- Two 6206 ball bearings (30 × 62 × 16) share one 62 mm housing bore on a track drive's output shaft. This part keeps their outer rings apart.
- Datum: the inner face of the first bearing. The second bearing's face is 12 mm away, set by a 36 mm shoulder on the shaft that turns between the inner rings.
- The outer rings' side faces reach from 62 mm down to 54 mm.
- The bearing pack may be clamped by the reducer's pilot, under four M6 screws of about 9 kN each.
- Speed 120 rpm; greased and sealed from water.
- Needed: 200 a year.

Only the outer rings may be touched, so this is a plain ring turned from steel tube. It is 12 mm long, like the shaft's shoulder: a longer or shorter ring would load the two bearings against each other.

The outside is 61.9 mm, which slides into the 62 mm bore by hand. The inside is 54 mm, so the ring bears on nearly the full side face of each outer ring and stays 9 mm clear of the turning shoulder.

If the whole clamping force went through it, 36 kN on the 537 mm² of its chamfered ends would give 67 MPa, so S235 is enough. Both ends are chamfered 0.5 mm, to enter the bore and stay clear of burrs. It is zinc-plated against rust before assembly.

CAD program (build123d, mm):

```python
"""Bearing spacer. z runs along the shaft: the first bearing's inner face, the datum, is at z = 200, and the second bearing's face at z = 212."""

import math
from functools import cache
from build123d import *

HOUSING_X = 180


def sin(a):
    return math.sin(math.radians(a))


def tan(a):
    return math.tan(math.radians(a))


def path(points, close=True):
    """Edges through (x, y). A third number chamfers that corner, or rounds it if negative; ("arc", x, y) is the middle of an arc."""
    spots = [Vector(*p[1:]) if p[0] == "arc" else Vector(*p[:2]) for p in points]
    run = []
    for k, (p, here) in enumerate(zip(points, spots)):
        if p[0] == "arc" or len(p) == 2:
            run.append((here, p[0] == "arc"))
            continue
        back, ahead = (spots[k - 1] - here).normalized(), (spots[(k + 1) % len(spots)] - here).normalized()
        half = back.get_angle(ahead) / 2
        leg = p[2] if p[2] > 0 else -p[2] / tan(half)
        middle = [(here - (back + ahead).normalized() * p[2] * (1 / sin(half) - 1), True)] if p[2] < 0 else []
        run += [(here + back * leg, False), *middle, (here + ahead * leg, False)]
    run += run[:close]
    edges = []
    for k, (here, on_arc) in enumerate(run[:-1]):
        if on_arc:
            edges.append(Edge.make_three_point_arc(run[k - 1][0], here, run[k + 1][0]))
        elif not run[k + 1][1] and (run[k + 1][0] - here).length > 1e-6:
            edges.append(Edge.make_line(here, run[k + 1][0]))
    return Wire(edges)


def outline(points):
    face = Face(path(points))
    return face if face.normal_at().Z > 0 else -face


def turn(points, at=Location(), mode=Mode.ADD):
    """Revolves a half section (r, z) about the z axis of at."""
    revolve(at * (Plane.XZ * outline(points)), Axis.Z.located(at), mode=mode)


def sleeve(bore, d, z0, z1, edge=0.5):
    return [(bore / 2, z0, edge), (d / 2, z0, edge), (d / 2, z1, edge), (bore / 2, z1, edge)]


DRIVE_BEARINGS_X = (HOUSING_X + 4, HOUSING_X + 32)


@cache
def make_bearing_spacer():
    with BuildPart() as spacer:
        turn(sleeve(54, 61.9, DRIVE_BEARINGS_X[0] + 16, DRIVE_BEARINGS_X[1]))
    return spacer.part


result = make_bearing_spacer()
```
